- A pouch battery in a quadcopter lies partly on the radio, which is 3.3 mm high, with a 1 mm foam pad between them squeezed to 0.7 mm, and overhangs the radio at the rear. Two of these carry the overhanging end, 20,000 a year in all.
- Datum: the radio's rear edge, on the craft's centreline.
- Underneath is a flat circuit board. The cell's underside must lie 4.0 mm above it.
- The cell is 20 mm wide and reaches 11.6 mm behind the datum. Its lower edges are rounded by 1 mm.
- A clamp presses on the cell's top along a bar 3.9 to 5.6 mm behind the datum.
- Hard landings put about 3 N on each.
- The pouch must not be dented or cut, and the parts stay in place when the battery is changed.

The height is given, so what remains is how firm and how large the block should be. Foam would sink under the clamp and let the cell tilt; a hard block could dent the pouch. EPDM rubber lies between the two.

Each block is 4 x 4.5 mm in plan and 4 mm tall. It stands 7.6 mm off the centreline, so its outer 0.6 mm lies under the cell's rounded edge and about 15 mm² bears. A 3 N landing load on that is 0.20 MPa, which rubber of ordinary hardness takes with a few per cent of squeeze. The 4.5 mm length lets the block stand clear behind the radio and still reach under the whole width of the clamp's bar, so the bar presses straight down through the cell.

It is a plain prism, die-cut from 4 mm sheet with an adhesive underside. Corners of 1 mm radius leave no sharp point under the pouch.

The part in build123d (millimetres):

```python
"""Battery rest. The origin is the middle of its underside, on the circuit board; y points to the craft's rear.

The two stand 3.4 mm behind the datum, 7.6 mm to the left and right of it.
"""

from build123d import *

MODULE_H = 3.3
PAD_T = 1
PAD_SQUEEZE = 0.3
REST_W = 4
REST_L = 4.5
REST_T = MODULE_H + PAD_T - PAD_SQUEEZE  # level with the squeezed pad
BED_CORNER_R = 1
width = REST_W
length = REST_L
thickness = REST_T

with BuildPart() as block:
    with BuildSketch():
        RectangleRounded(width, length, BED_CORNER_R)
    extrude(amount=thickness)

result = block.part
```
